- This is the moving part of a pilot-operated relief valve. It shuts the inlet, and lifts when the pressure behind it falls.
- Heights are from the seat edge, plus toward the spring.
- Sleeve: sharp seat edge of 8.6 mm at 0, a 9.6 mm chamber up to 4, then a 9 mm guiding bore up to 21.
- Upper stop: a flat face at 15. At least 1.5 mm of lift is needed.
- Spring: 6 mm outside, 2.7 N/mm, 17 mm free, standing on that face. It should press with about 13 N when shut.
- Inlet oil must reach the back at no more than 1.5 L/min for a 27 bar drop.
- A 4 × 2 mm press-in screen keeps dirt out of that passage.
- Pressure to 315 bar, mineral oil, frequent small movements.
- Quantity: 1,000 a year.

A sliding fit and a sharp seat call for a hard skin, so the piston is turned from 16MnCr5, case-hardened and ground. The barrel is 8.98 mm, 0.02 mm under its bore, and a 45° nose meets the seat edge.

The length of 13.5 mm leaves 1.8 mm of lift below the stop and keeps about 9 mm of the barrel guided. Three grooves 0.6 mm wide even out the pressure round it, so that it does not stick to one side.

A 6.5 mm pocket takes the spring. Its floor is 3 mm from the nose, which leaves the spring 12.3 mm long and pressing with 13 N. In that floor a 0.8 mm orifice passes about 1.4 L/min at 27 bar. The screen's 4 mm seat lies in front of it, on the inlet side.

The part in build123d (millimetres):

```python
"""Main piston. z = 0 is its nose face, 0.3 mm below the seat edge when shut; +z points toward the spring."""

from build123d import *

PISTON_D, PISTON_NOSE_D, PISTON_LENGTH, POCKET_D, PISTON_FLOOR, ORIFICE_D = 8.98, 8, 13.5, 6.5, 3, 0.8
BALANCE_D, BALANCE_WIDTH, BALANCE_ZS = 8.4, 0.6, (6.5, 8.7, 10.9)
SCREEN_D = 4
SCREEN_LENGTH = 2
BALANCE = [p for z in BALANCE_ZS for p in ((PISTON_D, z), (BALANCE_D, z), (BALANCE_D, z + BALANCE_WIDTH), (PISTON_D, z + BALANCE_WIDTH))]
PISTON_OUT = [(PISTON_NOSE_D, 0), (PISTON_D, (PISTON_D - PISTON_NOSE_D) / 2), *BALANCE, (PISTON_D, PISTON_LENGTH - 0.2), (PISTON_D - 0.4, PISTON_LENGTH)]
PISTON_IN = [(SCREEN_D, 0), (SCREEN_D, SCREEN_LENGTH), (ORIFICE_D, SCREEN_LENGTH), (ORIFICE_D, PISTON_FLOOR),
             (POCKET_D, PISTON_FLOOR), (POCKET_D, PISTON_LENGTH)]


def section(outside, inside=None):
    """The half section of a turned piece, to revolve about z."""
    inside = inside or [(0, outside[0][1]), (0, outside[-1][1])]
    with BuildSketch(Plane.XZ) as sketch:
        Polygon(*[(d / 2, z) for d, z in outside + inside[::-1]], align=None)
    return sketch.sketch


with BuildPart() as piston:
    revolve(section(PISTON_OUT, PISTON_IN))

result = piston.part
```
